Everything a robot's tool feels passes through this part, whose strain is read as force and torque. Distances are from the wrist housing's seat, toward the tool.

- Housing: 54 mm bore, 5 mm deep; the seat is a ring from 42 mm outward. Six M3 screws on a 47 mm circle (from 30°, 60° apart) reach 4.5 mm past it. One 3 mm dowel at 120° on the same circle.
- Tool flange: back face at 6 mm, with a 26 mm recess to 7 mm. Three M5 screws (60°, 180°, 300°) and two 4 mm dowels (0°, 120°), all on a 17 mm circle. The dowels must slide in the flange.
- Strain gauges are bonded on the side away from the tool, which must be flat there.
- Load: 30 N in any direction, 145 mm from the seat.
- 3,000 a year.

I need a stiff rim, a stiff hub and a few slender bridges that take all the strain. Three spokes, 120° apart, carry force and torque in every direction. The part is a disc, 53.9 mm across and 5 mm thick, turned from 7075-T6 with three windows milled through it.

The spokes are 4 mm wide and 7.5 mm long, with R3 in the window corners. The load's moment at mid-thickness is 30 × 0.1425 = 4.3 N m. Even if one spoke bore it alone, the stress would be 4,300 / 16.7 = 257 MPa, about half the yield of 7075-T6.

The hub stands 2 mm out on the tool's side and centres in the flange's recess. That leaves 1 mm between spokes and flange, so the flange can't rest on them. The gauge side is flat. All dowels are pressed into this part before the gauges go on, so no later pressing loads the spokes.

CAD program (OpenSCAD, mm):

```openscad
// Sensor spider. Three spokes carry the tool, and their strain tells force and torque.
// The origin is the wrist joint's: the housing's seat is at z = -74, and the tool lies toward -Z.

$fn = 192;

FIT = 0.03;
PILOT_FIT = 0.08;
LEAD_IN = 0.5;
EDGE = 0.3;
DOWEL_PRESS = 0.02;
POST_ANGLES = [60, 180, 300];
POST_R = 23.5;
FLANGE_RIM = -85.4;
FLANGE_BACK = -80;
SENSOR_BORE = 54;
SENSOR_TOP = -74;
SENSOR_THICK = 5;
SENSOR_HUB = 26;
SENSOR_PILOT = 1;
SENSOR_WINDOW = 42;
SENSOR_SPOKE = 4;
SENSOR_HUB_CIRCLE = 17;
SENSOR_HUB_SCREW = 5;
SENSOR_HUB_PIN = 4;
SENSOR_HUB_PIN_ANGLES = [0, 120];
SENSOR_PIN = 3;
SENSOR_PIN_ANGLE = 120;
eps = 0.01;

function spaced(count, first = 0) = [for (k = [0 : count - 1]) first + 360 * k / count];

module holes(d, r, angles, low, high) {
    for (a = angles)
        rotate([0, 0, a])
            translate([r, 0, low])
                cylinder(d = d, h = high - low);
}

module sensor_profile() {
    low = SENSOR_TOP - SENSOR_THICK;
    foot = FLANGE_BACK - SENSOR_PILOT;
    hub_r = (SENSOR_HUB - FIT) / 2;
    rim_r = (SENSOR_BORE - PILOT_FIT) / 2;
    polygon([
        [0, foot],
        [hub_r - EDGE, foot],
        [hub_r, foot + EDGE],
        [hub_r, low],
        [rim_r, low],
        [rim_r, SENSOR_TOP - LEAD_IN],
        [rim_r - LEAD_IN, SENSOR_TOP],
        [0, SENSOR_TOP]
    ]);
}

module sensor_windows() {
    offset(r = 3) offset(delta = -3)
        difference() {
            circle(d = SENSOR_WINDOW);
            circle(r = SENSOR_HUB / 2 + 0.5);
            for (a = spaced(3))
                rotate(a)
                    translate([0, -SENSOR_SPOKE / 2])
                        square([SENSOR_WINDOW, SENSOR_SPOKE]);
        }
}

difference() {
    rotate_extrude() sensor_profile();
    translate([0, 0, SENSOR_TOP - SENSOR_THICK - eps])
        linear_extrude(SENSOR_THICK + 2 * eps) sensor_windows();
    holes(3, POST_R, spaced(6, 30), FLANGE_RIM, SENSOR_TOP + eps);
    holes(SENSOR_PIN - DOWEL_PRESS, POST_R, [SENSOR_PIN_ANGLE], FLANGE_RIM, SENSOR_TOP + eps);
    holes(SENSOR_HUB_SCREW, SENSOR_HUB_CIRCLE / 2, POST_ANGLES, FLANGE_RIM, SENSOR_TOP + eps);
    holes(SENSOR_HUB_PIN - DOWEL_PRESS, SENSOR_HUB_CIRCLE / 2, SENSOR_HUB_PIN_ANGLES, FLANGE_RIM, SENSOR_TOP + eps);
}
```
